On a ball screw's shaft, this nut clamps the inner rings of the thrust bearings. Datum: the face of the spacer it presses on, which is 11.5 across with an 8 mm bore.

- Shaft thread: M8 x 1, from the datum to 7.5 mm outward, its last 1 mm chamfered. Beyond it the shaft is 6 mm and a coupling grips it.
- Clamping force at least three times the 540 N of reversing thrust.
- It must not work loose at 3,000 rpm, yet must come off for service without harm to the shaft's thread.
- The clamping face must be square to the thread.
- It turns in a trough 29 across. The tightening tool comes along the shaft, through that same width. At the shaft's height the housing is open on both sides of the nut, so a small key can reach it from there.
- 1,500 a year, indoors.

The tightening tool comes along the shaft, so the nut has a form that a socket can grip: a 15 mm square. Sawn from square bar, it needs no milling of flats. The corners are turned to 18.5 mm, which leaves 5.2 mm all round for the socket's wall in the 29 mm trough.

It is 6.5 mm long, the full length of good thread. At 3 N m it pulls about 3 / (0.2 × 0.008) = 1,875 N, 3.5 times the thrust.

A radial M3 thread in one flat takes a locking set screw; one with a brass tip spares the shaft's thread. The clamping face and the thread are cut in one chucking, which keeps them square. C45 is strong enough unhardened: the pressure on the spacer is only about 41 MPa.

CAD program (build123d, mm):

```python
"""Locknut. Its clamping face, on the brief's datum, is at z = 6.5; z = 0 is its outer end."""

import math
from build123d import *

M3 = 3
DRILL_POINT = 140
LEAD_IN = 0.3
EDGE = 0.5
FIXED_BORE = 8
LOCKNUT_AF, LOCKNUT_D, LOCKNUT_L = 15, 18.5, 6.5
UP = (Align.CENTER, Align.CENTER, Align.MIN)


def turned(outline):
    """A solid of revolution about z from its (radius, z) outline."""
    with BuildPart() as body:
        with BuildSketch(Plane.XZ):
            Polygon(*outline, align=None)
        revolve(axis=Axis.Z)
    return body.part


def point_length(d, angle=DRILL_POINT):
    return d / 2 / math.tan(math.radians(angle / 2))


def bored(d, depth, lead=LEAD_IN, point=False):
    """A hole down from z = 0 with a lead-in, ending flat or in the drill's point."""
    return turned([(0, -depth - point * point_length(d)), (d / 2, -depth), (d / 2, -lead), (d / 2 + lead, 0), (0, 0)])


with BuildPart() as nut:
    Cylinder(LOCKNUT_D / 2, LOCKNUT_L, align=UP)
    chamfer(nut.edges().filter_by(GeomType.CIRCLE).sort_by(Axis.Z)[-1], EDGE)
    Box(LOCKNUT_AF, LOCKNUT_AF, LOCKNUT_L, align=UP, mode=Mode.INTERSECT)
    with Locations((0, 0, LOCKNUT_L)):
        add(bored(FIXED_BORE, LOCKNUT_L), mode=Mode.SUBTRACT)
    with Locations(Location((0, 0, LOCKNUT_L / 2), (0, 90, 0))):  # M3 set screw
        Cylinder(M3 / 2, LOCKNUT_AF / 2, align=UP, mode=Mode.SUBTRACT)

result = nut.part
```
